Two supports, one at each side of a rack, carry a 33 kg transformer tray that is slid in from the front; that makes 120 a year, for a dry indoor cabinet. Taking the upper screws' level and the middle of the rack's depth as datum, each support fixes to flat upright flanges with M6 screws 330 mm to either side and M6 bolts 308 mm to either side, 44 mm lower, with 690 mm free between the posts. The tray's underside runs 57.8 mm below the datum and its side wall stands 66.5 mm in from the flanges, above a bend of 4 mm outside radius, while two removable hooks of the side panel, 40 mm wide and 200 mm to either side of the middle, poke 1.2 mm past the flanges' plane and move between 37 and 19 mm below the datum.

Half the tray's weight, 162 N, bears about 68 mm from the support's web, and at first only on its front end. An angle of 3 mm steel, laser cut and folded, takes this. If just 100 mm of the flange works, the stress is 162 × 68 / (100 × 3² / 6) = 73 MPa.

The flange is 95 mm wide and so reaches 28.5 mm under the tray.

The web points upward. The load then presses the heel against the upright and pulls on the screw 55 mm above the contact, with up to 162 × 70.5 / 55 = 208 N at the loaded end. Each end also has the lower bolt.

Two windows of 60 x 28 mm let the side panel's hooks in. They leave 10 mm at each side of a hook and about 5 mm above and below its travel, with 26 mm of web above them. The length of 686 mm leaves 2 mm at each post.

The part in CadQuery (millimetres):

```python
"""Runner. Support angle under the transformer's tray. Each end hangs on a screw, y = 0, and shares the upright's lowest bolt."""

import cadquery as cq

U, UNITS = 44.45, 36
HOLE_STEP = 15.875
BAYS = {  # lowest unit, units high, height of the rack screws above and below the middle
    "distribution": (32, 4, 50.8), "subrack": (25, 7, 3 * U - HOLE_STEP), "fans": (24, 1, HOLE_STEP), "supply": (22, 2, 38.1),
    "upper blank": (21, 1, 0), "vent": (20, 1, HOLE_STEP), "middle blank": (19, 1, 0), "interlock": (18, 1, HOLE_STEP),
    "adapter": (14, 4, 50.8), "generator": (7, 4, 50.8), "cover": (5, 2, 38.1), "transformer": (1, 4, 50.8), "lower blank": (0, 1, 0),
    "mains": (20, 4, 50.8), "rear cover": (2, 3, U - HOLE_STEP), "entry": (0, 2, 38.1)}
CLEAR = {2.9: 3.2, 3: 3.4, 4: 4.5, 5: 5.5, 6: 6.6, 10: 11, 12: 13.5}
BOLT_EDGE = 12  # from an M5 or M6 screw to the end of its flange
DEPTH = 800
HEIGHT = 1702
THICK_T = 2
HEAVY_T = 3
POST_DEPTH = 55
SIDE_L = DEPTH - 2 * POST_DEPTH
SKIRT_H = 100
SKIRT_EDGE = HEIGHT / 2 - SKIRT_H  # from mid height
LIP_H = 32
LIP_BOLT = 18
UPRIGHT_Y = DEPTH / 2 - 40
SIDE_HOLE_Y, UPRIGHT_BOLT_Y = UPRIGHT_Y - 30, UPRIGHT_Y - 52
STRUT_L = SIDE_L - 4
HOOK_Y = 200
RUNNER_W, RUNNER_UNIT, RUNNER_WINDOW = 95, 2.5, (60, 28)
TRAY_FLOOR = -80

middle = BAYS["transformer"][0] + BAYS["transformer"][1] / 2
heel, edge = (middle - RUNNER_UNIT) * U + TRAY_FLOOR - HEAVY_T, (UNITS / 2 - RUNNER_UNIT) * U - SKIRT_EDGE

runner = (
    cq.Workplane("YZ")
    .workplane(offset=-STRUT_L / 2)
    .polyline([
        (heel, RUNNER_W), (heel, 0), (BOLT_EDGE, 0),
        (BOLT_EDGE, HEAVY_T), (heel + HEAVY_T, HEAVY_T), (heel + HEAVY_T, RUNNER_W),
    ])
    .close()
    .extrude(STRUT_L)
    .edges(cq.selectors.NearestToPointSelector((0, heel + HEAVY_T, HEAVY_T)))
    .fillet(HEAVY_T)
    .edges(cq.selectors.NearestToPointSelector((0, heel, 0)))
    .fillet(2 * HEAVY_T)
)

holes = (
    cq.Workplane("XY")
    .pushPoints([(s * x, y) for s in (-1, 1) for x, y in ((SIDE_HOLE_Y, 0), (UPRIGHT_BOLT_Y, edge + LIP_BOLT))])
    .circle(CLEAR[6] / 2)
    .extrude(RUNNER_W)
)

# room for the side panel's hooks
windows = (
    cq.Workplane("XY")
    .pushPoints([(s * HOOK_Y, edge + LIP_H + THICK_T) for s in (-1, 1)])
    .rect(*RUNNER_WINDOW)
    .extrude(RUNNER_W)
    .edges("|Z")
    .fillet(HEAVY_T)
)

result = runner.cut(holes).cut(windows)
```
